A steel foundation on a barge has a corner post at each corner, and this cross member joins a pair of posts at deck level. The posts are 200 mm square with inner faces 2,038 apart; the member's top must be flush with the deck, 1,725 above the barge. Deck plates 25 thick butt against its inner side, and a 30 mm end plate meets it from below. At one end of the foundation a 200 mm square post also stands on its middle, over a 50 mm web below. In an accident that post brings about 2.5 MN up or down; local yielding is then allowed, and the seam is inspected. Salt spray; eight a year.

The member has to close a frame, give the deck an edge and pass a post's load through to the web below. I saw it from square hollow section in S355, 200 × 200 × 16, cut square to 2,038 so that it fits between the posts. The 200 matches the posts, so the faces line up for welding, and the standing post's front and rear walls come over the section's side walls. The section's rounded edges have to be filled with weld there.

Those two walls offer 2 × 200 × 16 = 6,400 mm² where the load enters. At 2.5 MN that is 390 MPa, just past yield, before the load spreads along the member. The brief accepts this in an accident. An open channel would have only one wall under the post. It is painted after welding.

The part in CadQuery (millimetres):

```python
"""Top sill. It lies along X from the middle of one end; its top, at Z = 100, comes 1,725 above the barge."""

import cadquery as cq

FOUNDATION_W = 2438
POST = 200
LARGEST_CORNER = 60  # of hot-finished hollow sections
RAIL_WALL = 16
INSIDE_X = FOUNDATION_W / 2 - POST


def hollow(w, h, wall, length):
    radius = min(2 * wall, LARGEST_CORNER)
    bar = (
        cq.Workplane("XY")
        .box(length, w, h, centered=(False, True, True))
        .edges("|X")
        .fillet(radius)
    )
    bore = (
        cq.Workplane("XY")
        .box(length, w - 2 * wall, h - 2 * wall, centered=(False, True, True))
        .edges("|X")
        .fillet(radius - wall)
    )
    return bar.cut(bore)


def make_top_sill():
    return hollow(POST, POST, RAIL_WALL, 2 * INSIDE_X)


result = make_top_sill()
```
